Two steel rollers press the tube round in a hand-operated bender. Each turns on its own axle, fixed at one end in a flat steel arm.

Distances are from the face of the arm's boss:
- The roller is 24 mm long with a 17 mm bore. Its outer end has a recess 22.5 mm across and 2 mm deep.
- It must spin freely, with about 0.4 mm of end play, however hard the axle is tightened.
- The arm is 13.5 mm thick here, tapped M12, with the first 2.6 mm opened to 12 mm. Nothing may stand more than 2 mm out of its far side.
- Worst load: 5 kN, square to the axle, 15.5 mm from the boss.
- Greased at assembly, used on damp sites.
- 10,000 a year, two per tool.

One headed piece can be axle, retainer and fastener. At 10,000 a year it pays to cold head it from 23MnB4 and roll the thread, then harden it to 34 HRC and plate it with zinc.

The shoulder is 16.85 mm across, 0.15 mm under the roller's bore. It is 22.4 mm long against the roller's 22 mm between its end and the recess floor. The screw therefore seats on the arm and leaves 0.4 mm of play.

The load bends the seat with 5 kN x 15.5 mm = 78 N m. Tightening to 90 N m gives about 90/(0.2 x 0.012) = 37.5 kN of preload. A ring seat of 16.85 by 12 mm then opens only at about 119 N m.

The M12 end is 14 mm long, so it stands out 0.5 mm. A 21 mm domed head enters the roller's recess and takes an 8 mm hexagon key.

The part in FreeCAD (millimetres):

```python
"""Roller screw."""

import math

import FreeCAD as App
import Part
from FreeCAD import Vector

RUNNING = 0.15
SIDE_PLAY = 0.2
ROLLER_L = 24
RECESS_DEPTH = 2
ROLLER_BORE, NECK_D, NECK_L, NECK_R = 17, 10.86, 2.6, 0.5
HEAD_D, HEAD_H, HEAD_EDGE, HEAD_FLAT, KEY, KEY_DEPTH = 21, 6.5, 1.5, 11, 8.1, 5
SCREW_D = 12
SCREW_L = 14
SHOULDER_D, SHOULDER_L = ROLLER_BORE - RUNNING, ROLLER_L - RECESS_DEPTH + 2 * SIDE_PLAY  # the shoulder seats on the arm and leaves the roller free


def radius_arc(start, end, radius):
    """Minor arc in the XZ plane, bulging to the left on the way from start to end."""
    chord = end - start
    sag = radius - math.sqrt(radius**2 - (chord.Length / 2) ** 2)
    left = Vector(-chord.z, 0, chord.x).normalize()
    return Part.Arc(start, (start + end) * 0.5 + left * sag, end).toShape()


top = SHOULDER_L + HEAD_H
shank = [
    Vector(HEAD_FLAT / 2, 0, top),
    Vector(0, 0, top),
    Vector(0, 0, -SCREW_L),
    Vector(SCREW_D / 2, 0, -SCREW_L),
    Vector(SCREW_D / 2, 0, -NECK_L),
    Vector(NECK_D / 2, 0, -NECK_L),
    Vector(NECK_D / 2, 0, -NECK_R),
]
shoulder = [
    Vector(NECK_D / 2 + NECK_R, 0, 0),
    Vector(SHOULDER_D / 2, 0, 0),
    Vector(SHOULDER_D / 2, 0, SHOULDER_L),
    Vector(HEAD_D / 2, 0, SHOULDER_L),
    Vector(HEAD_D / 2, 0, SHOULDER_L + HEAD_EDGE),
]
profile = Part.Wire([
    Part.makePolygon(shank),
    radius_arc(shank[-1], shoulder[0], NECK_R),
    Part.makePolygon(shoulder),
    radius_arc(shank[0], shoulder[-1], HEAD_D / 2),
])
screw = Part.Face(profile).revolve(Vector(0, 0, 0), Vector(0, 0, 1), 360)

# for an 8 mm hexagon key to ISO 2936
key_r = KEY / 2 / math.cos(math.pi / 6)
corners = [Vector(key_r * math.cos(i * math.pi / 3), key_r * math.sin(i * math.pi / 3), top) for i in range(6)]
socket = Part.Face(Part.makePolygon(corners + corners[:1])).extrude(Vector(0, 0, -KEY_DEPTH))

result = screw.cut(socket)
Part.show(result)
```
